The thermal camera on a reconnaissance robot has a costly germanium window that must be covered in transport and storage. Its snout is an oval with straight flanks, 47 mm wide and 55 high, smooth for 28 mm behind the front rim; the window lies 0.2 mm below that rim. The cover is pulled off by a gloved hand before a mission, must stay on over bumps, and must not scratch the paint. Sun, rain and frost reach it. 100 a year.

A cover that grips by its own stretch needs no clip or thread on the snout, and soft rubber doesn't mark paint. EPDM stands sun, ozone and frost.

The inside is 1 mm smaller than the snout all round, 45 x 53 mm. With 0.3 mm the rim would stretch by only about 1%, from 161.8 to 163.7 mm in girth, which is too little to stay on over bumps for certain: it is 0.6 mm across the width, while moulded rubber of this size varies by about 0.5 mm either way, and hot sun and long storage on the snout loosen it further. With 1 mm it stretches by 4%, from 157.4 to 163.7 mm, and still by 3% in the loosest cap. With a modulus of 3 N/mm² and friction of 0.5 the skirt then holds with about 14 N, and the floor, which is stretched too, adds up to 40 N. The skirt of the loosest cap holds with about 9 N; if sun and storage take half of that, the rest is still over 30 times the weight of the cap, which is 13 g. A gloved hand can pull that much, and needs less if it pushes one end of the oval off first. The skirt covers 12 mm of the 28 mm available, and its lower edge gives gloved fingers something to push. The wall is 3 mm and the floor 2 mm. The floor rests on the metal rim, 0.2 mm clear of the window, but a thumb on its middle easily bends it that far. So the cap is wiped clean inside and pushed on by its edge, or grit could scratch the window.

The cap is pressed and cured in a simple mould that parts at its open rim, and the rubber stretches off the core without slides. The front edge has a 1 mm chamfer.

The part in FreeCAD (millimetres):

```python
"""Lens cap. Stretches over the thermal camera's snout; z = 0 is its inner floor."""

import FreeCAD as App
import Part
from FreeCAD import Vector

THERMAL_OVAL = (47, 55)
THERMAL_CAP_L = 14
THERMAL_CAP_T = 2


def oval(z, grow=0):
    r = THERMAL_OVAL[0] / 2 + grow
    y = (THERMAL_OVAL[1] - THERMAL_OVAL[0]) / 2
    outline = Part.Wire([
        Part.Arc(Vector(r, y, z), Vector(0, y + r, z), Vector(-r, y, z)).toShape(),
        Part.LineSegment(Vector(-r, y, z), Vector(-r, -y, z)).toShape(),
        Part.Arc(Vector(-r, -y, z), Vector(0, -y - r, z), Vector(r, -y, z)).toShape(),
        Part.LineSegment(Vector(r, -y, z), Vector(r, y, z)).toShape(),
    ])
    return Part.Face(outline)


cap = oval(THERMAL_CAP_T - THERMAL_CAP_L, THERMAL_CAP_T).extrude(Vector(0, 0, THERMAL_CAP_L))
cap = cap.makeChamfer(1, [e for e in cap.Edges if e.CenterOfMass.z > THERMAL_CAP_T - 0.01])
cap = cap.cut(oval(-THERMAL_CAP_L, -1).extrude(Vector(0, 0, THERMAL_CAP_L)))  # smaller than the snout, so the rim grips by a stretch of 4%

result = cap
Part.show(result)
```
